A travelling column carries a long boom out to one side. Two broad face plates already exist in the layout; this part closes the box between them, once on each edge.

- The face plates are 530 mm wide and 12 mm thick, with 226 mm between their inner faces.
- The column stands on a sole whose top is 430 mm above the floor. The head flange rests on it at 2,320 mm.
- The boom bends the column in the plane of the face plates with up to 20 kN m.
- Under that moment the head may turn by no more than 0.3 mrad.
- The neighbours are weldable steel, and the joints never have to come apart.
- 100 a year, in a dusty welding hall.

The limit is on rotation, so what counts is steel far from the column's middle. This plate lies there, flush with the edges of the faces. It is a plain S355 rectangle, laser cut to 226 x 1,890 mm, so it fits between the faces.

The two faces alone give I = 298 million mm⁴. Two sides of 12 mm add 364 million. The head then turns 20 million x 1,890 / (210,000 x 662 million) = 0.27 mrad. With 8 mm sides it would turn 0.33 mrad and miss the limit.

Strength is no issue: 20 million N mm over a section modulus of 2.5 million mm³ is 8 MPa. The plate has no holes, as cables enter through the faces.

CAD program (CadQuery, mm):

```python
"""Column side, drawn lying flat: y runs up the column from the sole's top, 430 mm above the floor, and z is the plate's thickness."""

import cadquery as cq

BEAM = 200
BEAM_Z = 150
BED_TOP = BEAM_Z + BEAM / 2
SEAT_T = 18
SEAT_TOP = BED_TOP + SEAT_T
GUIDE_TOP = 70
CARRIAGE_T = 30
RISER_H = 37
CARRIAGE_Z = SEAT_TOP + GUIDE_TOP + RISER_H
CARRIAGE_TOP = CARRIAGE_Z + CARRIAGE_T
COLUMN_D = 250
COLUMN_T = 12
COLUMN_TOP = 2320
SOLE_T = 25
COLUMN_Z = CARRIAGE_TOP + SOLE_T
COLUMN_H = COLUMN_TOP - COLUMN_Z

result = cq.Workplane("XY").box(
    COLUMN_D - 2 * COLUMN_T, COLUMN_H, COLUMN_T, centered=(True, False, False)
)
```
